The fast shaft of a wheel hub runs right through it, from the motor's coupling to a parking brake. It turns at 2,000 rpm. The motor puts in 75 N m at peak and the brake holds 46.

z = 0 is the wheel's middle, plus toward the motor.
- Coupling: splined bore for 24 cut-down teeth of module 1.5, from 117.5 to 127.5.
- Three planets: module 1.5, 48 teeth, on a 54 mm radius, from 101.2 to 114.8. The shaft drives them with 24 teeth.
- Needle bearings without inner rings, bore 25: starting at 65, 32 and -28, each 20 long.
- Flameproof bore 25.2, from -91 to -76.
- Ball bearing 20 × 42 × 12, from -105 to -93, which locates the shaft both ways with a 1.2 mm circlip.
- Lip seal 20 × 47 × 7, from -118 to -111, fitted last, over a sleeve that covers the keyseat and saves the lip from its edges.
- Brake hub: bore 20, from -192 to -162, key 6 × 6 × 28.

200 a year.

The gear's roots are only 32.25 mm across. A separate gear on a 25 mm shaft would have 3.6 mm of wall and no room for a key, so the teeth are cut on the shaft. From 117 to 127 the same teeth are turned down to 36.3 mm and become the coupling's spline.

The needles run straight on the shaft, so it is 16MnCr5, turned from bar, hobbed, case-hardened and ground to 25 mm. That diameter also leaves the 0.2 mm of play in the flameproof bore.

At -93 it steps down to 20.012 mm, a light press for the ball bearing. The circlip's groove, 19 mm across and 1.3 wide, holds the bearing against that shoulder. Beyond it the shaft is 19.98 mm for the seal and the brake's hub. The last 4 mm taper to 17.5, which gives the seal a lead-in. At the keyseat the brake's 46 N m makes about 50 MPa.

The model, in CadQuery:

```python
"""Input shaft."""

import math
import cadquery as cq

SLIP = 0.04
SEAT_FIT = 0.012
EDGE = 0.5  # lead-in chamfer


def polar(r, angle):
    return (r * math.cos(math.radians(angle)), r * math.sin(math.radians(angle)))


def tip_d(gear):
    module, count, backlash, addendum, dedendum = gear
    return module * (count + 2 * addendum)


def root_d(gear):
    module, count, backlash, addendum, dedendum = gear
    return module * (count - 2 * dedendum)


def stub(gear):
    """The sun's teeth, turned down to fit the coupling that drives it."""
    module, count, backlash, addendum, dedendum = gear
    return (module, count, backlash, 0.1, dedendum)


SUN_1 = (1.5, 24, 0.08, 1, 1.25)  # module, teeth, backlash, addendum, dedendum
INPUT_D, TAIL_D, INPUT_START, SUN_1_START, SUN_1_END, INPUT_END = 25, 20, -197, 101, 117, 127
TAIL_LEAD = (17.5, 4)  # DIN 3760 lead-in for the seal: diameter, length
INPUT_KEY = (6, 6, 28, 3.5, 2.8)  # DIN 6885: width, height, length, depth in the shaft, depth in the hub
TAIL_BEARING, TAIL_BEARING_Z = (TAIL_D, 42, 12), -105  # ISO 15, 6004; it locates the input shaft both ways
EXTERNAL_CIRCLIP_SLOT = 1.3
EXTERNAL_CIRCLIP_GROOVE = 19  # groove diameter
BRAKE_FACE = -160
BRAKE_HUB_L = 30
FRICTION_T = 2


def teeth(gear, z=0):
    """The outline of a spur gear at the height z, the first tooth on +x: 20 degree involutes, radial under the base circle."""
    module, count, backlash, addendum, dedendum = gear
    pitch_r, pressure = module * count / 2, math.radians(20)
    base_r, low_r, tip_r = pitch_r * math.cos(pressure), root_d(gear) / 2, tip_d(gear) / 2
    mid_r = base_r + (tip_r - base_r) * 0.5**1.3
    thickness = module * math.pi / 2 - backlash

    def involute(angle):
        return math.tan(angle) - angle

    def half(r):
        return math.degrees(thickness / (2 * pitch_r) + involute(pressure) - involute(math.acos(min(base_r / r, 1))))

    pitch = 360 / count
    outline = cq.Workplane("XY", origin=(0, 0, z)).moveTo(*polar(low_r, -half(low_r)))
    for tooth in range(count):
        a = tooth * pitch
        outline = (
            outline.lineTo(*polar(base_r, a - half(base_r)))
            .threePointArc(polar(mid_r, a - half(mid_r)), polar(tip_r, a - half(tip_r)))
            .threePointArc(polar(tip_r, a), polar(tip_r, a + half(tip_r)))
            .threePointArc(polar(mid_r, a + half(mid_r)), polar(base_r, a + half(base_r)))
            .lineTo(*polar(low_r, a + half(low_r)))
            .threePointArc(polar(low_r, a + pitch / 2), polar(low_r, a + pitch - half(low_r)))
        )
    return outline.close()


TAIL_SHOULDER = TAIL_BEARING_Z + TAIL_BEARING[2]
INPUT_KEY_Z = BRAKE_FACE - FRICTION_T - BRAKE_HUB_L / 2

slip_d, seat_d = TAIL_D - SLIP / 2, TAIL_D + SEAT_FIT
sun_d, stub_d = tip_d(SUN_1), tip_d(stub(SUN_1))

# (diameter, z) points
INPUT_SHAFT = [
    (0, INPUT_START),
    (TAIL_LEAD[0], INPUT_START),
    (slip_d, INPUT_START + TAIL_LEAD[1]),
    (slip_d, TAIL_BEARING_Z - 4),
    (seat_d, TAIL_BEARING_Z - 4),
    (seat_d, TAIL_BEARING_Z - EXTERNAL_CIRCLIP_SLOT),
    (EXTERNAL_CIRCLIP_GROOVE, TAIL_BEARING_Z - EXTERNAL_CIRCLIP_SLOT),
    (EXTERNAL_CIRCLIP_GROOVE, TAIL_BEARING_Z),
    (seat_d, TAIL_BEARING_Z),
    (seat_d, TAIL_SHOULDER),
    (INPUT_D - 2 * EDGE, TAIL_SHOULDER),
    (INPUT_D, TAIL_SHOULDER + EDGE),
    (INPUT_D, SUN_1_START),
    (sun_d - 2 * EDGE, SUN_1_START),
    (sun_d, SUN_1_START + EDGE),
    (sun_d, SUN_1_END - EDGE),
    (sun_d - 2 * EDGE, SUN_1_END),
    (stub_d, SUN_1_END),
    (stub_d, INPUT_END - EDGE),
    (stub_d - 2 * EDGE, INPUT_END),
    (0, INPUT_END),
]

shaft = (
    cq.Workplane("XZ")
    .polyline([(d / 2, z) for d, z in INPUT_SHAFT])
    .close()
    .revolve(360, (0, 0), (0, 1))
)

# the first sun is cut on the shaft; its teeth run on as the coupling's spline
spaces = teeth(SUN_1, SUN_1_START).moveTo(0, 0).circle(sun_d).extrude(INPUT_END - SUN_1_START)

# the floor of the key's seat faces +x
keyseat = (
    cq.Workplane("YZ", origin=(TAIL_D / 2 - INPUT_KEY[3], 0, INPUT_KEY_Z))
    .slot2D(INPUT_KEY[2], INPUT_KEY[0], 90)
    .extrude(INPUT_KEY[3] + 1)
)

result = shaft.cut(spaces).cut(keyseat)
```
